A gripper's opening angle is set by this adjuster. It sits in the moving crosshead and, wound downward, meets a fixed stop plate before the crosshead does. Datum: the crosshead face under which its head lies, heights upward.

- Crosshead thread: M4, from 0 to 4.6 mm. The crosshead's own stop face is at −7.1 mm.
- Adjustment: from fully in, where it must not touch the plate first, to 21.3 mm out.
- Above the thread there is a hole of 4.2 mm up to 25.6 mm.
- Below the face, two link eyes leave a gap of 5.4 mm for the head.
- A locking pad of 2.3 mm presses on the thread at 1.8 mm and must always find thread there.
- Turned by a 2 mm hexagon key from below, through a 2.8 mm hole in the plate.
- Thrust up to 2.8 kN.
- Quantity: 1,000 a year.

With 2.8 kN on an M4 thread, ordinary screw stock is marginal, so this is turned from quenched and tempered 42CrMo4. The thinnest place is the 3 mm relief under the head: 2,800 N on 7.07 mm² is 396 MPa. The socket is broached and the part blackened.

The links leave 5.4 mm, so the head is 5 mm round. It is 7.0 mm long, which keeps it 0.1 mm inside the crosshead's stop face when fully in; the crosshead then takes the blow itself. The head also covers the rim of the 2.8 mm key hole, so it lands on solid plate.

The shank is 25 mm long. Wound out by 21.3 mm it still reaches 3.7 mm into the crosshead, past the locking pad. Wound in, it ends 0.6 mm short of the hole's end.

The socket is 3 mm deep over a drilling of 4 mm, so 3 mm of the head stays solid above it.

The model, in CadQuery:

```python
"""Stroke screw."""

import math

import cadquery as cq

BURR = 0.15
LEAD = 0.5
CROSSHEAD_FOOT = 3.5
CROSSHEAD_SLOT = 3.6
STROKE_SCREW_M, STROKE_SCREW_L, STROKE_HEAD_D, STROKE_HEAD_GAP = 4, 25, 5, 0.1
STROKE_HEAD_L = CROSSHEAD_SLOT + CROSSHEAD_FOOT - STROKE_HEAD_GAP
STROKE_RELIEF_D, STROKE_RELIEF_W, STROKE_KEY, STROKE_KEY_H, STROKE_KEY_DRILLED = 3, 1.5, 2, 3, 4

screw = (
    cq.Workplane("XZ")
    .polyline([
        (0, -STROKE_HEAD_L),
        (STROKE_HEAD_D / 2 - BURR, -STROKE_HEAD_L),
        (STROKE_HEAD_D / 2, -STROKE_HEAD_L + BURR),
        (STROKE_HEAD_D / 2, 0),
        (STROKE_RELIEF_D / 2, 0),
        (STROKE_RELIEF_D / 2, STROKE_RELIEF_W),
        (STROKE_SCREW_M / 2, STROKE_RELIEF_W),
        (STROKE_SCREW_M / 2, STROKE_SCREW_L - LEAD),
        (STROKE_SCREW_M / 2 - LEAD, STROKE_SCREW_L),
        (0, STROKE_SCREW_L),
    ])
    .close()
    .revolve(360, (0, 0, 0), (0, 1, 0))
    .faces("<Z").workplane(origin=(0, 0, -STROKE_HEAD_L))
    .hole(STROKE_KEY, STROKE_KEY_DRILLED)
)
key = (
    cq.Workplane("XY", origin=(0, 0, -STROKE_HEAD_L))
    .polygon(6, STROKE_KEY / math.cos(math.pi / 6))
    .extrude(STROKE_KEY_H)
)

result = screw.cut(key)
```
